Level members close the top and bottom of a guard field on the side of a packaging machine. Both are to be the same piece: two a machine, 24 a year.

Measure along the member from the first corner of the field; the other corner is at 2,350 mm. Corner connectors, 40 mm wide and 30 mm deep, stand there. Each points a 26 mm square spigot, 40 mm long, into the member, set 5 mm off its centre line away from the panels. Three uprights, at 215, 945 and 1,525 mm, end 20 mm from the centre line, each with an M6 thread in its end. Between them stand 4 mm panels whose edges come within 12 mm of the centre line at the sides and top, and 10 mm at the bottom. One more 4 mm panel stands on the top member's outer face, along its centre line, bedded in silicone.

Someone's knee may push inward with 150 N at mid-length. Damp, wiped down often.

The connectors call for a hollow bar, 40 x 30 mm, with a 26 mm square socket off centre; the panels want a groove on the other side. Anodised 6063 guard profile has both: 2 mm walls and a groove 4.4 mm wide and 10 mm deep. It only needs sawing to 2,310 mm, the distance between the connectors' faces.

Each upright is held by one screw from outside. An 11 mm hole in the outer wall lets the head in, and a 6.6 mm hole in the groove's floor seats it, so no head stands out to catch a cloth. The holes are 195, 925 and 1,505 mm from the sawn end.

On the top member the three 11 mm holes face up, and left open they would let water from the panel above run into the hollow. So once the screws are tight, 20 mm of 13 mm closed-cell foam cord is pressed in on each head. The heads lie 22 mm below the outer face, which leaves the wall's 2 mm for silicone, wiped flush before that panel is set.

150 N in the middle give 87 N m. The section's modulus is about 2,700 mm³, so 32 MPa. Alone the bar would bend about 14 mm; the uprights pass part of the push to the other bar.

CAD program (CadQuery, mm):

```python
"""Right gate bar."""

import cadquery as cq

CLEAR = {4: 4.5, 5: 5.5, 6: 6.6, 8: 9, 10: 11, 12: 13.5, 14: 15.5, 16: 17.5}
DEPTH = 2500
BAR, BAR_DEPTH, BAR_WALL = 40, 30, 2
GROOVE_W = 4.4
GROOVE_DEPTH = 10
SOCKET = BAR_DEPTH - 2 * BAR_WALL
GUARD_FRONT = 75
GUARD_BACK = DEPTH - 75
GATE_UPRIGHT_Y = (290, 1020, 1600)

EDGE, FACE, LIP = BAR / 2, BAR_DEPTH / 2, GROOVE_W / 2
FLOOR, VOID_Y, VOID_Z, FIN_Z = EDGE - GROOVE_DEPTH, EDGE - BAR_WALL, FACE - BAR_WALL, LIP + BAR_WALL
GROOVED_SIDE = [(EDGE - 1, -FACE), (EDGE, 1 - FACE), (EDGE, -LIP), (FLOOR, -LIP), (FLOOR, LIP), (EDGE, LIP), (EDGE, FACE - 1), (EDGE - 1, FACE)]
FIN_VOID = [(FLOOR, FIN_Z), (VOID_Y, FIN_Z), (VOID_Y, VOID_Z), (FLOOR, VOID_Z)]
ACCESS_D, MID_SEAT = 11, 5
outline = GROOVED_SIDE + [(-y, -z) for y, z in GROOVED_SIDE if abs(z) > LIP]
start = GUARD_FRONT
end = GUARD_BACK

span = (EDGE, end - start - EDGE)
cross = [(x - start, 0) for x in GATE_UPRIGHT_Y]

bar = (
    cq.Workplane("YZ", origin=(span[0], 0, 0))
    .polyline(outline).close()
    .polyline([(-VOID_Y, -VOID_Z), (SOCKET - VOID_Y, -VOID_Z), (SOCKET - VOID_Y, VOID_Z), (-VOID_Y, VOID_Z)]).close()
    .polyline(FIN_VOID).close()
    .polyline([(y, -z) for y, z in FIN_VOID]).close()
    .extrude(span[1] - span[0])
)

outer_side = cq.Workplane("XZ", origin=(0, -EDGE, 0)).pushPoints(cross)
bar = bar.cut(outer_side.circle(CLEAR[6] / 2).extrude(-BAR))
# on the top member, closed with foam cord and silicone once the screws are tight
access = cq.Workplane("XZ", origin=(0, -EDGE, 0)).pushPoints(cross)
bar = bar.cut(access.circle(ACCESS_D / 2).extrude(-(EDGE - MID_SEAT)))

result = bar
```
